Please design the plate that carries the fins of a passive CPU heatsink and presses its copper block onto the processor. We need 100,000 a year.

Room is 110 x 80 mm. Datum: plan centre, x along the air, front at -y.

- Block: flange 70 x 53 x 2, boss 48 x 44 above it, corners R3; its face ends 0.3 below your underside.
- Four 6 mm pipes, axes in your top face, bend up at R12 from y = ±22.6. Front: x = -14.5, leaning out 25.4°, and 14.5, leaning out 40.3°. Back: ±16, upright.
- Nuts at (0, ±33.7): 5.4 shanks, 6.6 ends, 665 N down each.
- Collars at (47, -33.7) and (-47, 33.7): spigots 7.9 x 2.5.
- Plastic frame below: corner rims 1.4 high; latches and lugs up through 9 x 8 areas at (47, 33.7) and (-47, -33.7); end latches 4.8 wide at (53, -31.2) and (-53, 31.2); peg 2 x 2 at (49, -22).

Fins are soldered on top.

At this volume a plate with so many pockets is die cast, in A380, then nickel plated so that solder wets it. It is 4.5 mm thick, with 2.5° of draft outside and 5° in the pockets. Only the fin seat and nut holes are machined.

The clamp force must reach the block without pulling on solder, so a 2.8 mm ledge bears on the flange. The window clears the boss by 0.2 mm. The recess stands 0.7 mm off the flange, which keeps its R0.5 floor radius from lifting the block.

Troughs give the pipe bends 0.3 mm of play. The corners are relieved by 2 mm, which clears the rims and leaves 2.5 mm for the spigots in 8 mm holes. Pockets 1.8 mm deep take the middle nuts' ends. The peg's hole is blind, 3 mm wide.

The weak place is the 1.3 to 1.4 mm of metal outside each middle nut's hole. It is estimated at 140 MPa against a yield of 160 and must be tested.

The model, in CadQuery:

```python
"""Base."""

import math
import cadquery as cq

LENGTH = 108
WIDTH = 78
FRONT = -1
BACK = 1
BASE_T, BASE_R, CORNER_CHAMFER = 4.5, 1, 3
DRAFT_OUT, DRAFT_IN, CAST_R = 2.5, 5, 0.5
RELIEF_X, RELIEF_Y, RELIEF_DEPTH = 42, 28.5, 2  # the corners clear the carrier's rims
MID_NOTCH_W, MID_NOTCH_DEPTH = 8.5, 1
MID_POCKET_W, MID_POCKET_DEPTH = 7.6, 1.8  # room for the end of a middle nut
END_NOTCH_Y, END_NOTCH_W, END_NOTCH_DEPTH = 31.2, 5.4, 1.7
POST_WINDOW_L, POST_WINDOW_W, POST_WINDOW_R = 9, 8, 2.5
CHANNEL_W, CHANNEL_DEPTH, CHANNEL_R, CHANNEL_END, BEND_PLAY = 7.6, 3.4, 2.5, 28, 0.3  # under each pipe's bend
PEG_AT, PEG_D, PEG_H, PEG_PLAY = (49, -22), 2, 2, 0.5  # the carrier fits one way round only
BLOCK_L, BLOCK_W, FLANGE_T, BLOCK_R = 70, 53, 2, 3
BOSS_L, BOSS_W = 48, 44
BLOCK_PROUD = 0.3
BLOCK_PLAY = 0.2
RECESS_DEPTH = FLANGE_T - BLOCK_PROUD
PITCH = 2.04
CENTRE_FINS = 22
CENTRE_Y = CENTRE_FINS * PITCH / 2
PIPES = {"A": (FRONT, -14.5, -34, 41), "B": (BACK, -16, -16, 26),
         "C": (BACK, 16, 16, 44.5), "D": (FRONT, 14.5, 34, 23)}  # side, foot, x, z
PIPE_D = 6
BEND_R = 2 * PIPE_D  # the pipe maker's least radius; the low pipes have no room for three diameters
BEND_Y = CENTRE_Y + 0.2
NUT_X, NUT_Y = 47, 33.7  # to be checked against the bolster plate's drawing
SHANK_HOLE = 5.8
COLLAR_HOLE = 8
CORNER_NUTS = [(NUT_X, -NUT_Y), (-NUT_X, NUT_Y)]
MIDDLE_NUTS = [(0, NUT_Y), (0, -NUT_Y)]
POSTS = [(NUT_X, NUT_Y), (-NUT_X, -NUT_Y)]


def rounded_rect(length, width, r, points=((0, 0),)):
    return cq.Sketch().push(points).rect(length, width).reset().vertices().fillet(r)


def base_outline():
    """A rectangle with the pin 1 corner and the one across from it cut off."""
    x, y, c = LENGTH / 2, WIDTH / 2, CORNER_CHAMFER
    corners = [(-x, -y), (x - c, -y), (x, -y + c), (x, y), (-x + c, y), (-x, y - c), (-x, -y)]
    return cq.Sketch().polygon(corners).vertices(">XY or <XY").fillet(BASE_R)


def cored(plan, depth, up=1):
    """The room that the die's steel leaves in the base: drafted, with a radius at its floor."""
    room = plan.extrude(up * depth, taper=DRAFT_IN)
    return room.faces(">Z" if up > 0 else "<Z").edges().fillet(CAST_R)


def bend(side, foot, x, z):
    """The room for the start of a pipe's bend, which turns up towards the pipe's top end."""
    start = (foot, side * BOSS_W / 2, BASE_T)
    bend_plane = cq.Plane(origin=start, xDir=(0, side, 0), normal=(side * z, 0, side * (foot - x)))
    path = cq.Workplane(bend_plane).hLine(BEND_Y - BOSS_W / 2).tangentArcPoint((BEND_R, BEND_R))
    return cq.Workplane("XZ", origin=start).circle(PIPE_D / 2 + BEND_PLAY).sweep(path)


def channel(side, foot):
    """The notch in the ledge at the start of a pipe's bend."""
    start = BOSS_W / 2 - 2 * CHANNEL_R
    plan = cq.Workplane(
        "XY", origin=(foot, side * (start + CHANNEL_END) / 2, BASE_T)
    ).placeSketch(rounded_rect(CHANNEL_W, CHANNEL_END - start, CHANNEL_R))
    return cored(plan, CHANNEL_DEPTH, up=-1)


def boss_window():
    gap = BLOCK_PLAY + (BASE_T - RECESS_DEPTH) * math.tan(math.radians(DRAFT_OUT))
    return (
        cq.Workplane("XY", origin=(0, 0, BASE_T))
        .placeSketch(rounded_rect(BOSS_L + 2 * gap, BOSS_W + 2 * gap, BLOCK_R + gap))
        .extrude(-BASE_T, taper=DRAFT_OUT)
    )


def block_recess():
    """The radius at its floor lies outside the block's flange, which seats on the flat ledge."""
    gap = BLOCK_PLAY + CAST_R + RECESS_DEPTH * math.tan(math.radians(DRAFT_IN))
    plan = rounded_rect(BLOCK_L + 2 * gap, BLOCK_W + 2 * gap, BLOCK_R + gap)
    return cored(cq.Workplane("XY").placeSketch(plan), RECESS_DEPTH)


def base_casting():
    flare = BASE_T * math.tan(math.radians(DRAFT_OUT))  # the notches and post windows widen downwards
    base = (
        cq.Workplane("XY", origin=(0, 0, BASE_T))
        .placeSketch(base_outline())
        .extrude(-BASE_T, taper=DRAFT_OUT)
    )
    mid_notches = (
        cq.Workplane("XY")
        .pushPoints([(0, WIDTH / 2), (0, -WIDTH / 2)])
        .rect(MID_NOTCH_W + 2 * flare, 2 * (MID_NOTCH_DEPTH + flare))
        .extrude(BASE_T, taper=DRAFT_OUT)
    )
    end_notches = (
        cq.Workplane("XY")
        .pushPoints([(LENGTH / 2, -END_NOTCH_Y), (-LENGTH / 2, END_NOTCH_Y)])
        .rect(2 * (END_NOTCH_DEPTH + flare), END_NOTCH_W + 2 * flare)
        .extrude(BASE_T, taper=DRAFT_OUT)
    )
    base = base.cut(mid_notches).cut(end_notches)

    corners = [(x, y) for x in (-LENGTH / 2, LENGTH / 2) for y in (-WIDTH / 2, WIDTH / 2)]
    relief = rounded_rect(LENGTH - 2 * RELIEF_X, WIDTH - 2 * RELIEF_Y, BASE_R, corners)
    base = base.cut(cored(cq.Workplane("XY").placeSketch(relief), RELIEF_DEPTH))

    pocket = (
        cq.Workplane("XY")
        .pushPoints([(0, WIDTH / 2), (0, -WIDTH / 2)])
        .slot2D(WIDTH - 2 * NUT_Y + MID_POCKET_W, MID_POCKET_W, 90)
    )
    base = base.cut(cored(pocket, MID_POCKET_DEPTH))

    post_windows = (
        cq.Workplane("XY")
        .placeSketch(
            rounded_rect(
                POST_WINDOW_L + 2 * flare, POST_WINDOW_W + 2 * flare, POST_WINDOW_R + flare, POSTS
            )
        )
        .extrude(BASE_T, taper=DRAFT_OUT)
    )
    base = base.cut(post_windows)

    keyhole = cq.Workplane("XY").pushPoints([PEG_AT]).circle(PEG_D / 2 + PEG_PLAY)
    base = base.cut(cored(keyhole, PEG_H + PEG_PLAY))

    base = base.cut(block_recess()).cut(boss_window())
    for side, foot, x, z in PIPES.values():
        base = base.cut(channel(side, foot)).cut(bend(side, foot, x, z))
    return base


result = (
    base_casting()
    .copyWorkplane(cq.Workplane("XY", origin=(0, 0, BASE_T)))
    .pushPoints(CORNER_NUTS)
    .hole(COLLAR_HOLE)
    .pushPoints(MIDDLE_NUTS)
    .hole(SHANK_HOLE)
)
```
